- Shaft of a hydraulic vane actuator in a robot's wrist. It is fixed at the rear while the housing turns round it, and it brings all the oil across.
- Datum: the rear end, which sits in a 10 mm deep pocket and must carry 111 N m without play. The pocket has two flats, at x = ±13, and two M5 screws come through its floor at (±9, 0).
- Four oil ports face that end, at (±6, ±7.5).
- Bearings of 30 mm bore lie at 13 to 25 and 95 to 107 mm. They need axial retention. On the side away from the chamber, each has a grease ring of 0.3 mm and a shim of 0.2 mm against it.
- The chamber lies at 53 to 85 mm, with a 34 mm hub and a vane 8 mm thick and 32 mm long. Two ports feed it, one each side of the vane.
- The other two feed housing holes at 33 and 43 mm, at any angle.
- A sensor hub grips the shaft at 110 to 116.5 mm.
- Oil pushes sideways with up to 20 kN.
- 50 a year.

With 20 kN across it and oil ways inside, the shaft calls for strong steel: 42CrMo4, turned and then ground. It is 117 mm long and 30 mm in diameter, with a 34 mm hub that carries the vane in a milled slot.

Two 4 mm drillings end beside the vane. The other two open into ring grooves at 33 and 43 mm, so oil reaches the housing at every angle. O-ring grooves at 28, 38 and 48 mm separate the two circuits, and one at 90 mm seals the front. Circlip grooves outside the bearings hold them.

The rear end has two flats, 26 mm apart, and two M5 threads that pull it into its pocket. Flats alone would leave play, so a 5 mm pin crosses the shaft. At 111 N m each end of the pin takes 111,000 / 30 = 3.7 kN, or about 190 MPa of shear, which a hardened pin carries. Its hole is reamed through the pocket's wall and the shaft together, once the screws are tight; reamed apart, the holes would not line up without play.

The model, in CadQuery:

```python
"""Swivel shaft, along z. Its rear end, the datum, lies at z = 55, and the front end at z = 172."""

import math
import cadquery as cq

SHAFT_D = 30
SHAFT_FLATS = 26
SHAFT_PORT = (6, 7.5)
SHAFT_SCREW = 9
ROTOR_D = 34
VANE_L = 32
VANE_T = 8
VANE_ROOT = 2
VANE_R = 3.2
VANE_PLAY = 0.15
CAP_T = 16
CAP_SPIGOT = 6
GREASE_RING_T, WRIST_SHIM_T = 0.3, 0.2
NECK_X = 65
NECK_POCKET = 10
SWIVEL_X = (68, 146)
SWIVEL_PIN = (5, 50)
SWIVEL_GROOVES = (88, 98)
SWIVEL_SEALS = (83, 93, 103, 145)
POT_T = 10
PITCH = {3: 0.5, 4: 0.7, 5: 0.8, 6: 1, 8: 1.25, 10: 1.5, 12: 1.75, 16: 2}
TAP_DRILL = {d: round((d - p) * 20) / 20 for d, p in PITCH.items()}
DRILL_POINT = 118
SIDES = (-1, 1)


def oilway(d, start, end):
    """A drilling from start to end, with a twist drill's point beyond."""
    run = cq.Vector(*end) - cq.Vector(*start)
    tip = d / 2 / math.tan(math.radians(DRILL_POINT / 2))
    drill = (
        cq.Workplane("XZ")
        .polyline([(0, 0), (d / 2, 0), (d / 2, run.Length), (0, run.Length + tip)])
        .close()
        .revolve(360, (0, 0), (0, 1))
    )
    return drill.val().moved(cq.Plane(start, normal=run.normalized()).location)


def polar(r, angle):
    return r * math.cos(math.radians(angle)), r * math.sin(math.radians(angle))


def groove(d, root, z, width):
    return [(d, z - width / 2), (root, z - width / 2), (root, z + width / 2), (d, z + width / 2)]


PORT_U, PORT_V = SHAFT_PORT
CLIP_GAP = GREASE_RING_T + WRIST_SHIM_T

low, high = NECK_X - NECK_POCKET, SWIVEL_X[1] + CAP_T + POT_T
vane = SWIVEL_X[1] - CAP_SPIGOT - VANE_L / 2  # its middle
clips = (SWIVEL_X[0], SWIVEL_X[1] + CAP_T)  # the outer faces of its two bearings; a circlip holds each, over a grease ring and a shim
flat = NECK_POCKET + 0.5
SWIVEL_PIN_X = NECK_X - NECK_POCKET / 2


def passage(sx, sy, z):
    """A drilling from the rear end to z, and a hole across from it: beside the vane, or into a groove."""
    d = SHAFT_D if z in SWIVEL_GROOVES else ROTOR_D
    port, mouth = (sx * PORT_U, sy * PORT_V), polar(d / 2 + 0.6, math.degrees(math.atan2(sy * 0.9, sx)))
    return [oilway(4, (*port, low), (*port, z)), oilway(3, (*mouth, z), (*port, z))]


# Turned body: corners (diameter, z)
rings = [
    (vane, ROTOR_D, VANE_L - 2 * VANE_PLAY),
    *[(z, 26.9, 2.7) for z in SWIVEL_SEALS],
    *[(z, 26, 4) for z in SWIVEL_GROOVES],
    *[(z + s * (CLIP_GAP + 0.8), 28.6, 1.6) for s, z in zip(SIDES, clips)],
]
profile = [
    (0, low), (SHAFT_D - 1, low), (SHAFT_D, low + 0.5),
    *[p for z, d, w in sorted(rings) for p in groove(SHAFT_D, d, z, w)],
    (SHAFT_D, high - 0.5), (SHAFT_D - 1, high), (0, high),
]
shaft = (
    cq.Workplane("XZ")
    .polyline([(d / 2, z) for d, z in profile])
    .close()
    .revolve(360, (0, 0), (0, 1))
)

# Vane slot
shaft = shaft.cut(
    cq.Workplane("XY")
    .box(SHAFT_D - VANE_ROOT, VANE_T, VANE_L, centered=(False, True, True))
    .edges("|X")
    .fillet(VANE_R)
    .translate((VANE_ROOT, 0, vane))
)

# Flats at the rear end
rear = cq.Workplane("XY", origin=(0, 0, low))
shaft = shaft.cut(
    rear.pushPoints([(s * (SHAFT_FLATS + SHAFT_D) / 2, 0) for s in SIDES])
    .rect(SHAFT_D, 2 * SHAFT_D)
    .extrude(flat)
)

# Tapped holes in the rear end, each with its tap drill's run-out
screws = [(s * SHAFT_SCREW, 0) for s in SIDES]
for d, depth in ((5, 11), (TAP_DRILL[5], 11 + 2 * PITCH[5])):
    shaft = shaft.cut(
        cq.Workplane("XY", origin=(0, 0, low)).pushPoints(screws).circle(d / 2).extrude(depth)
    )

# Cross pin
shaft = shaft.cut(
    cq.Workplane("XZ", origin=(0, 0, SWIVEL_PIN_X))
    .circle(SWIVEL_PIN[0] / 2)
    .extrude(SHAFT_D, both=True)
)

# Oil passages
for s, z in zip(SIDES, SWIVEL_GROOVES):
    for hole in passage(1, s, vane - 13) + passage(-1, s, z):
        shaft = shaft.cut(cq.Workplane(obj=hole))

result = shaft
```
